Inside a robot's elbow, a small servo motor drives a hollow reducer by a toothed belt. Needed: the plate that holds the motor.

Datum: the motor's axis, y upward.
- Motor: 0.6 kg, 40 mm square, 30 mm pilot, two M4 screws on a 46 mm circle, at 45° and 225°, entered from the motor's side.
- Support: the ends of two M4 spacers at (±28, 11).
- The reducer's axis lies 31 mm below; moving the motor up or down must tension the belt. Belt pull about 100 N.
- Motor and plate are taken out together through a window 74 mm wide, from y = −36.5 to 22.5 at its middle, with corners of 11 mm radius. Its top and bottom edges lean in by 1.2° toward the sides, as the casting's draft.
- Yearly need: 100 pieces.

The motor's screws end in this plate, so its thickness is their thread. In steel, 4 mm is more than an M4 nut's height, while aluminium would want a thicker plate. I laser-cut it from S235, then bore the 30 mm pilot, tap the two M4 holes and zinc-plate it.

The spacers' screws pass through upright slots of 4.5 by 7.5 mm. They let the motor move 1.5 mm either way to tension the belt.

The window sets the outline. The plate is 69 mm wide at the slots and reaches from −20.5 to 20 mm, so it clears the window's edges by 2.5 mm at each side and about as much at the top. Its corners have 4 mm radii and pass inside the window's by 0.7 mm. Below the slots the sides taper in to the motor's width. Above the pilot 5 mm of steel remain, and 1.7 mm above the upper motor thread.

The part in build123d (millimetres):

```python
"""J4 motor plate."""

import math
from typing import NamedTuple
from build123d import *

PITCH = {3: 0.5, 4: 0.7, 5: 0.8, 6: 1.0, 8: 1.25, 10: 1.5, 12: 1.75, 16: 2.0}  # ISO 261 coarse
CLEAR = {3: 3.4, 4: 4.5, 5: 5.5, 6: 6.6, 8: 9.0, 10: 11.0, 12: 13.5}  # ISO 273 medium
TAP_DRILL = {3: 2.5, 4: 3.3, 5: 4.2, 6: 5.0, 8: 6.8, 10: 8.5, 16: 14.0}
RUN_OUT = 3  # pitches drilled past a blind thread
LEAD = 0.5  # lead-in chamfer of every pilot and seat


class Motor(NamedTuple):
    """AC servo with brake and absolute encoder, to the usual flange sizes."""
    square: float
    corners: float
    flange: float
    stator: float
    brake: float
    cap_d: float
    cap: float
    pilot: float
    circle: float
    screw: int
    bolts: int
    shaft_d: float
    shaft: float
    key: float
    end_screw: int
    socket: float = 0  # off the axis, to leave room for a clip in front of the plug


MOTOR_100 = Motor(40, 54, 5, 46, 26, 30, 20, 30, 46, 4, 2, 8, 25, 0, 3)
J4_CENTRES = 31
J4_POSTS = [(-28, 42), (28, 42)]
PLATE_T = 4
DOWNWARD = Plane((0, 0, 0), (1, 0, 0), (0, 0, -1))


def moved(plane, x=0, y=0, z=0):
    return Plane(plane.from_local_coords((x, y, z)), plane.x_dir, plane.z_dir)


def ring(circle, angles):
    return [(circle / 2 * math.cos(math.radians(a)), circle / 2 * math.sin(math.radians(a))) for a in angles]


def rod(plane, d, start, end, d_end=None):
    if d_end is None:
        return Solid.make_cylinder(d / 2, end - start, plane.offset(start))
    return Solid.make_cone(d / 2, d_end / 2, end - start, plane.offset(start))


def turned(profile, plane=Plane.XY):
    """The solid of a closed (radius, height) profile."""
    return plane * Solid.revolve(Face(Wire.make_polygon([(r, 0, z) for r, z in profile])), 360, Axis.Z)


def cut(*tools):
    add(tools, mode=Mode.SUBTRACT)


def bored(plane, d, depth):
    """A seat sunk in the plane, with its lead-in."""
    return turned([(0, 1), (d / 2 + LEAD, 1), (d / 2 + LEAD, 0), (d / 2, -LEAD), (d / 2, -depth), (0, -depth)], plane)


def drilled(plane, points, d, depth, above=0.5):
    return [rod(moved(plane, x, y), d, -depth, above) for x, y in points]


def tapped(plane, points, size, depth, blind=True):
    """Threads at their major diameter; under a blind one the drill runs on."""
    if not blind:
        return drilled(plane, points, size, depth)
    core, floor = TAP_DRILL[size] / 2, -depth - RUN_OUT * PITCH[size]
    return [turned([(0, 0.5), (size / 2, 0.5), (size / 2, -depth), (core, -depth), (core, floor), (0, floor)], moved(plane, x, y)) for x, y in points]


def motor_holes(motor):
    return ring(motor.circle, [45 + 360 / motor.bolts * k for k in range(motor.bolts)])


def mirrored(half):
    return half + [(-x, y) for x, y in half[::-1]]


outline = mirrored([(21, -20.5), (34.5, 0), (34.5, 19), (22, 20)])
motor = MOTOR_100
slots = [(x, y - J4_CENTRES) for x, y in J4_POSTS]
size = 4
thickness = PLATE_T
slot_turn = 90

with BuildPart() as plate:
    with BuildSketch():
        Polygon(*outline, align=None)
        fillet(vertices(), 4)
        with Locations(slots):
            SlotOverall(CLEAR[size] + 3, CLEAR[size], slot_turn, mode=Mode.SUBTRACT)
    extrude(amount=thickness)
    cut(bored(DOWNWARD, motor.pilot, thickness + 1), *tapped(Plane.XY.offset(thickness), motor_holes(motor), motor.screw, thickness + 1, blind=False))

result = plate.part
```
